- Carries both arms and the neck drive of a humanoid on top of its spine.
- Datum: the neck's axis on the top face; x sideways, y to the rear.
- Arm housings stand on top at x ±105, y 0: spigot 36 mm, 1.8 mm long; foot 56 mm; four M4 screws on a 44 mm circle, reaching 5 mm down. The lower bearing's outer ring, 32 mm, needs a seat 2 mm down; inside it, parts turn within 28 mm.
- Arm servos hang below on M4 standoffs at x ±21 and ±129, y ±28.
- Neck block on top: M4 threads at x ±20, y 0. Its servo, 20 mm wide, hangs through from y −17 to 37.
- Spine posts below: M6 threads at x ±40, y 50 and 70.
- Cables rise at x 0, y 60, and need 40 × 16 mm; their clips need M3 threads at x ±58, y 18.
- Outboard of x 100, the body shell leaves y ±40.
- Load per arm: 30 N m, any direction, and 67 N.
- 20 a year.

Everything here mounts from above or below at one level, so a flat plate will do. I choose 6 mm 6061-T6: thick enough for the housing screws' 5 mm of thread and for a 2 mm recess with 4 mm left under it.

Just inboard of a housing the plate is 90 mm wide, with a section modulus of 540 mm³. The arm's 30 N m and its weight give about 60 MPa there, and at most 150 MPa across the neck's window. Outboard it narrows to 72 mm to pass the shell; behind, it widens to reach the spine.

The laser cuts the 292 × 118 mm outline, the neck servo's window and the cable way. The two recesses are bored, since they centre the housings and seat the lower bearings; the 29.5 mm holes in them clear the turning parts. Servo holes are 4.5 mm, so each servo can settle on its spindle before it is tightened. The neck block's screws are countersunk from below. Black anodising finishes it.

The part in CadQuery (millimetres):

```python
"""Shoulder plate. Its underside lies on z = 0, so the brief's datum, on the top face, is at z = 6."""

import cadquery as cq

SWING_X = 105  # upright shoulder axis
CLEAR = {3: 3.4, 4: 4.5, 5: 5.5, 6: 6.6, 8: 9}
SINK = {3: 6.8, 4: 9.1}
LEAD_IN = 0.4
RAIL_PITCH = 20
BIG = {"length": 120, "width": 68, "thick": 35, "nose": 30, "holes": [(x, y) for x in (24, -84) for y in (28, -28)]}
JOINT_PLATE_T, PLATE_BORE = 6, 29.5
RECESS_D = 36
RECESS_DEEP = 2
HOUSING_PCD = 44
BLOCK_FOOT_Y = 20
SPINE_X, SPINE_Y = 40, 60
PLATE_WAY = (44, 20, 8)
ARM_CLIP_AT = (58, 32)
CLIP_D = 12
CLIP_REACH = 8
CLIP_SCREW = CLIP_D / 2 + CLIP_REACH


def both_sides(half):
    return half + [(-x, z) for x, z in half[::-1] if x]


def pair(x, z):
    return [(x, z), (-x, z)]


SPINE_SCREWS = [(s * SPINE_X, SPINE_Y + y) for s in (1, -1) for y in (RAIL_PITCH / 2, -RAIL_PITCH / 2)]


def spindle_holes(part, s, case_holes):
    """The servo's screws have play in their holes: its shaft centres it on the spindle before they are tightened."""
    top = part.faces(">Z").workplane(origin=(s * SWING_X, 0, 0))
    part = top.cboreHole(PLATE_BORE, RECESS_D, RECESS_DEEP)
    top = part.faces(">Z").workplane(origin=(s * SWING_X, 0, 0))
    part = top.polarArray(HOUSING_PCD / 2, 0, 360, 4).hole(4)
    top = part.faces(">Z").workplane(origin=(s * SWING_X, 0, 0))
    return top.pushPoints([(s * x, s * y) for x, y in case_holes]).hole(CLEAR[4])


def window(length, width, corner, y):
    return (
        cq.Workplane("XY", origin=(0, y, 0))
        .rect(length, width)
        .extrude(JOINT_PLATE_T)
        .edges("|Z")
        .fillet(corner)
    )


plate = (
    cq.Workplane("XY")
    .polyline(both_sides([(146, -36), (146, 36), (92, 36), (54, 82)]))
    .close()
    .extrude(JOINT_PLATE_T)
)
plate = plate.edges("|Z").filter(lambda e: abs(abs(e.Center().x) - 92) < 0.1).fillet(10)
plate = plate.edges("|Z and >Y").fillet(8)
plate = plate.edges("|Z and (>X or <X)").fillet(24)

plate = plate.cut(window(22, 59, 2, 10))  # the pan servo hangs through
plate = plate.cut(window(*PLATE_WAY, SPINE_Y))

for s in (1, -1):
    plate = spindle_holes(plate, s, BIG["holes"])
plate = (
    plate.faces(">Z")
    .edges("%CIRCLE")
    .filter(lambda e: abs(e.radius() - RECESS_D / 2) < 0.01)
    .chamfer(LEAD_IN)
)

plate = plate.faces(">Z").workplane(origin=(0, 0, 0)).pushPoints(SPINE_SCREWS).hole(CLEAR[6])
plate = (
    plate.faces(">Z")
    .workplane(origin=(0, 0, 0))
    .pushPoints(pair(ARM_CLIP_AT[0], ARM_CLIP_AT[1] - CLIP_SCREW))
    .hole(3)
)
plate = (
    plate.faces("<Z")
    .workplane(origin=(0, 0, 0))
    .pushPoints(pair(BLOCK_FOOT_Y, 0))
    .cskHole(CLEAR[4], SINK[4], 90)
)

result = plate
```
